A pneumatic gripper has a channel across its underside in which two jaws slide apart. Between them a wedge moves up and down, and chips must not fall onto it. Design the cover.

- The channel is 18.3 mm wide. With the jaws open, the gap over the wedge is 27 mm long, centred on the gripper.
- Flat lands lie on both sides of the channel, out to 18.5 mm from its centreline. Each has one M2.5 thread, 12.6 mm from the centreline, at mid-length.
- The jaws pass 0.3 mm behind the plane of the lands. When shut, their raised ends stand 31 mm apart.
- The finger faces lie 3 mm proud of the lands; nothing may reach them.
- No load but chips and handling. Factory air with oil mist.
- 10,000 a year.

The cover has to bridge 18.3 mm and close a 27 mm gap, yet fit between jaw ends that come within 31 mm of each other. I make it 30 mm along the travel, which overlaps the gap by 1.5 mm at each end and leaves 0.5 mm to each shut jaw. Across the channel it is 36 mm, so it sits well on both lands.

It is a flat blank with two holes, so at 10,000 a year it is stamped from 5052 sheet, then countersunk and anodised. Sheet of 2.5 mm stays 0.5 mm below the finger faces. That leaves no room for a screw head on top, so the heads are sunk: the countersink takes 1.35 mm and leaves 1.15 mm of straight hole under it. The corners have a 2 mm radius.

CAD program (CadQuery, mm):

```python
"""A wedge plate. z = 0 is the gripper's mounting face, on top, 62 mm above the lands; the plate lies against the lands from below. x runs along the jaws' travel."""

import cadquery as cq

CLEAR = {2: 2.4, 2.5: 2.9, 3: 3.4, 4: 4.5, 6: 6.6}  # ISO 273 medium
SINK = 2.24  # ISO 10642 head, in diameters
BOTH = (1, -1)

A_BOTTOM = 62
A_PLATE, A_PLATE_R = (30, 36, 2.5), 2
A_PLATE_SCREW = 2.5
A_PLATE_SCREW_Y = 12.6
A_PLATE_HOLES = [(0, s * A_PLATE_SCREW_Y) for s in BOTH]


def plan(depth):
    """Sketches in x and y, at a depth under the mounting face; extrudes upward."""
    return cq.Workplane("XY", origin=(0, 0, -depth))


plate = (
    plan(A_BOTTOM + A_PLATE[2])
    .rect(*A_PLATE[:2])
    .extrude(A_PLATE[2])
    .edges("|Z")
    .fillet(A_PLATE_R)
    .faces("<Z")
    .workplane(origin=(0, 0, 0))
    .pushPoints(A_PLATE_HOLES)
    .cskHole(CLEAR[A_PLATE_SCREW], SINK * A_PLATE_SCREW, 90)
)

result = plate
```
